A capillary of 3.2 mm outside diameter enters a PTFE waste cap through a threaded port. This fitting must seal the port and grip the tube, with no loose ferrule.

Port, with depths from its mouth:
- 1/4-28 UNF thread to 8.5 mm;
- 5.5 mm core to 9.9 mm;
- a 30° (included) cone narrowing to 3.3 mm at 14.0 mm, where the tube passes on.

The next port is 17 mm away, and fingers must get between. Tightening torque is 0.2 to 0.4 N m. Acetonitrile, methanol and dilute acids run through at next to no pressure. 10,000 are needed a year.

To do without a ferrule, the end of the hollow screw has to deform onto the tube. That takes a tough, inert plastic that can be moulded: PFA.

The nose is a 30° cone from 5.4 down to 4.2 mm. When tight it is 0.2 mm larger than the port's seat, so the last 150° or so of turning squeezes it inward. Inside, a land 2.5 mm long narrows to a 3.15 mm lip, 0.05 mm under the tube, so the lip wipes the tube as it is pushed through. Behind the land the bore opens to 3.4 mm and the tube slides freely. The mouth flares to 4.6 mm for threading it in.

The head stands 1.5 mm off the port's mouth, so the cone is always the stop. It is 7 mm across, leaving 10 mm to the next one, and has six flats and four shallow flutes for grip. The flutes are open at the top and drafted, so the head leaves the mould straight.

The part in CadQuery (millimetres):

```python
"""Blue fitting."""

from math import radians, tan
import cadquery as cq

UNF_D = 6.35
EDGE = 0.5  # height of the lead-in at the thread's end
DRAFT = 0.6  # degrees, on moulded pieces
UNF_CORE = 5.5
UNF_L = 9.9
CONE_SEAT_ANGLE = 30
HEAD_AF, HEAD_D, HEAD_Z, HEAD_H, HEAD_CHAMFER = 6.2, 7, 1.5, 6.3, 0.3
FLUTES_AT, FLUTE_W, FLUTE_DEPTH, FLUTE_ROUND, FLUTE_Z = (60, 120, 240, 300), 2.3, 0.3, 0.5, 2.7
NOTCH_DEPTH = 0.3
RELIEF_D, RELIEF_W = 5.7, 0.5
FITTING_BORE, FITTING_MOUTH = 3.4, 4.3
FITTING_THREAD_L, NOSE_D, GRIP_L = 6.5, 5.4, 2.5  # the slender nose is the ferrule
NOSE_TIP_D, NOSE_LIP = 3.6, 0.5  # the nose runs down to this size, or to this wall round its tube
NOSE_SQUEEZE = 0.2  # when tight, the nose is this much larger than its seat
TUBES = {"blue": 3.2, "violet": 2.3, "green": 1.6}
LIP_SQUEEZE = 0.05  # the nose's lip is this much smaller than the tube, which is pushed through it


def drafted(height):
    return height * tan(radians(DRAFT))


def cone_seat_z(d):
    """Height in a capillary port at which its cone seat is d across."""
    return -UNF_L - (UNF_CORE - d) / 2 / tan(radians(CONE_SEAT_ANGLE / 2))


HEAD_TOP = HEAD_Z + HEAD_H


def turned(*outline):
    """A solid of revolution about z, from (radius, height) corners."""
    return cq.Workplane("XZ").polyline(outline).close().revolve(360, (0, 0, 0), (0, 1, 0))


def nose(tube):
    """The (radius, height) corners of the fitting's cone: its tip and its shoulder."""
    return [(d / 2, cone_seat_z(d - NOSE_SQUEEZE)) for d in (max(NOSE_TIP_D, tube + 2 * NOSE_LIP), NOSE_D)]


def fitting_core(tube):
    """The fitting's passage: wide in the head, with a land in the nose that narrows to a lip and grips the tube."""
    r, tip_z = (tube - LIP_SQUEEZE) / 2, nose(tube)[0][1]
    grip_z = tip_z + GRIP_L
    return turned((0, tip_z), (r, tip_z), (r + drafted(GRIP_L), grip_z),
                  (FITTING_BORE / 2, grip_z + 1), (FITTING_BORE / 2 + drafted(HEAD_TOP - 2 - grip_z), HEAD_TOP - 1),
                  (FITTING_MOUTH / 2, HEAD_TOP - NOTCH_DEPTH), (FITTING_MOUTH / 2 + NOTCH_DEPTH / 2, HEAD_TOP), (0, HEAD_TOP))


tube = TUBES["blue"]

core, (tip, shoulder) = fitting_core(tube), nose(tube)
fitting = turned((0, tip[1]), tip, shoulder, (NOSE_D / 2, -FITTING_THREAD_L - EDGE),
                 (UNF_D / 2, -FITTING_THREAD_L), (UNF_D / 2, HEAD_Z - 2 * RELIEF_W), (RELIEF_D / 2, HEAD_Z - RELIEF_W), (RELIEF_D / 2, HEAD_Z),
                 (HEAD_D / 2, HEAD_Z + HEAD_CHAMFER), (HEAD_D / 2 - drafted(HEAD_H), HEAD_TOP - HEAD_CHAMFER),
                 (HEAD_D / 2 - HEAD_CHAMFER, HEAD_TOP), (0, HEAD_TOP))

flat = (
    cq.Workplane("XY", origin=(HEAD_AF, 0, HEAD_Z))
    .rect(HEAD_AF, HEAD_AF)
    .extrude(HEAD_H + 1, taper=-DRAFT)  # runs out above the head
)
for angle in range(0, 360, 60):
    fitting = fitting.cut(flat.rotate((0, 0, 0), (0, 0, 1), angle))

flute = (  # finger flute
    cq.Workplane("XY", origin=(HEAD_AF / 2 - FLUTE_DEPTH + FLUTE_W / 2, 0, FLUTE_Z))
    .placeSketch(cq.Sketch().rect(FLUTE_W, FLUTE_W).vertices().fillet(FLUTE_ROUND))
    .extrude(HEAD_H, taper=-DRAFT)
)
notch = (  # its notch in the crown
    cq.Workplane("XY", origin=(HEAD_AF / 2, 0, HEAD_TOP))
    .box(HEAD_AF / 2, FLUTE_W - FLUTE_ROUND, 2 * NOTCH_DEPTH)
)
for angle in FLUTES_AT:
    fitting = fitting.cut(flute.rotate((0, 0, 0), (0, 0, 1), angle))
    fitting = fitting.cut(notch.rotate((0, 0, 0), (0, 0, 1), angle))

result = fitting.cut(core)
```
